- Insulates a brazed copper tee in a chilled water riser, so that no condensate forms on it.
- Datum: the tee's centre, with the run vertical.
- Tee: run 85 mm outside, reaching 67 mm each way; branch 72 mm outside, square to the run, reaching 57 mm from the centre. The pipe in the run is 80 mm outside.
- One way along the run a pipe clamp's face stands at 68.5 mm. The other way a flange's hub begins at 70 mm.
- The branch pipe gets its own insulation, 92 mm outside, which butts against this part.
- 80 mm of radius is free round the run, up to 56 mm from the centre on the flange's side. From there to 68.7 mm the foam collar of the flange's own insulation, 105.4 mm in bore, closes round this part.
- Fitted after brazing.
- Water 7 °C, air 27 °C at 60 % humidity, dew point 18.6 °C. 1,200 a year.

A moulded shell would follow the tee exactly, but needs a tool. Closed-cell foam tube stretches enough to do the same job, so this is a piece of tube with one hole in its side.

The tube has an 80 mm bore and a 12.7 mm wall. Over the 85 mm tee it stretches, and about 12.1 mm of wall is left. Its surface is then about 5.4 K below the room, at 21.6 °C, which is 3 K above the dew point. Over the tee it is 109.2 mm outside, 3.8 mm more than the bore of the flange's foam collar, which stretches that far as it closes.

It runs from 68.5 mm on the clamp's side to 70 mm on the flange's side, 138.5 mm in all, so both ends close against their neighbours. The hole for the branch is 67 mm, 5 mm under size, and grips the 72 mm socket. The hole lies only 0.75 mm off the middle of the length, which the foam's stretch takes up if the piece is turned round.

The tube is sawn and the hole routed. It is slit, pulled over the tee and glued.

The part in OpenSCAD (millimetres):

```openscad
// Tee foam.

$fn = 96;

HEADER_STEP = 385;
HEADER = 67;
RISER = 80;
HUB_L = 38;
FLANGE_UP = 108; // from a header's axis to the flange's face
CLAMP_UP = 104;
CLAMP_H = 40;
FOAM = 12.7;
RISER_FOAM = RISER + 2 * FOAM;
TEE_WAY = HEADER;

module tube(d, bore, start, end) {
    translate([0, 0, start])
        linear_extrude(height = end - start)
            difference() {
                circle(d = d);
                circle(d = bore);
            }
}

module foam() {
    difference() {
        tube(RISER_FOAM, RISER, CLAMP_UP + (CLAMP_H - HEADER_STEP) / 2, FLANGE_UP - HUB_L);
        rotate([90, 0, 0])
            cylinder(d = TEE_WAY, h = RISER_FOAM);
    }
}

foam();
```
